Background: a gear rack drives a gantry along a welded floor rail, whose top plate is not flat enough to seat it.

- Provide a true seat for the rack, 21 mm above the top plate, over 2,200 mm of rail.
- The rack is 29 × 29, module 3, held by M8 screws at 125 pitch that reach 15 mm below its underside. Measured from the screw row, its back lies 10 outboard and its tooth roots 12.25 inboard.
- The pinion's tips come to 13 inboard of the screw row, with its lower face 22 above the top plate.
- The pinion pushes with up to 12.7 kN along the rack and 4.6 kN outboard.
- The rail is welded and stress relieved before any precise work. The mill covers 2.5 m in one set-up.
- 480 are needed a year.

Milling a strip of bar is quicker than milling the rail's whole top, so a 28 × 25 bar of S235 is sawn to 2,200 mm and welded down. After stress relief, 4 mm is milled off to leave the seat at 21. A shoulder 6 wide remains on the outboard side. The rack's back lies against it, so it sets the rack's line and takes the 4.6 kN that parts the teeth.

The inboard edge stops 12 from the screw row. That supports the rack almost to its tooth roots and stays 1 mm clear of the pinion's tips.

Eighteen M8 holes are drilled after milling, through the full 21 mm. The screws' 15 mm of thread therefore never reaches the rail plate.

The part in CadQuery (millimetres):

```python
"""Long rack pad, drawn from the middle of its screw row, +x outboard; z = 0 is the floor, 500 below the rail's top plate."""

import cadquery as cq


def row(count, pitch, centre=0):
    return [centre + (k - (count - 1) / 2) * pitch for k in range(count)]


def spread(length, pitch, centre=0, end=20):
    """As many places at this pitch as the length holds."""
    return row(int((length - 2 * end) // pitch) + 1, pitch, centre)


RAIL_TOP = 500
FOOT_PITCH = 1100
PAD_TOP, PAD_STOCK, PAD_LENGTH = RAIL_TOP + 21, 25, 2 * FOOT_PITCH  # the welded module is milled one pad's length at a time
RACK_SCREWS = 125
Y_PINION_MODULE = 3
RACK_SIZE = {2: 24, 3: 29}
Y_RACK_X = 14
Y_RACK_HOLE, Y_RACK_BACK = Y_RACK_X + 16, Y_RACK_X - Y_PINION_MODULE + RACK_SIZE[Y_PINION_MODULE]


def seat_bar(across, shoulder, length, pitch):
    """A guide or rack lies on the milled seat, and against the shoulder that is left on its outboard side."""
    inboard, outboard = across
    return (
        cq.Workplane("XZ")
        .polyline([
            (inboard, RAIL_TOP),
            (outboard, RAIL_TOP),
            (outboard, RAIL_TOP + PAD_STOCK),
            (shoulder, RAIL_TOP + PAD_STOCK),
            (shoulder, PAD_TOP),
            (inboard, PAD_TOP),
        ])
        .close()
        .extrude(length / 2, both=True)
        .copyWorkplane(cq.Workplane("XY", origin=(0, 0, PAD_TOP)))
        .pushPoints([(0, y) for y in spread(length, pitch)])
        .hole(8, PAD_TOP - RAIL_TOP)
    )


length = PAD_LENGTH

result = seat_bar((-12, 16), Y_RACK_BACK - Y_RACK_HOLE, length, RACK_SCREWS)
```
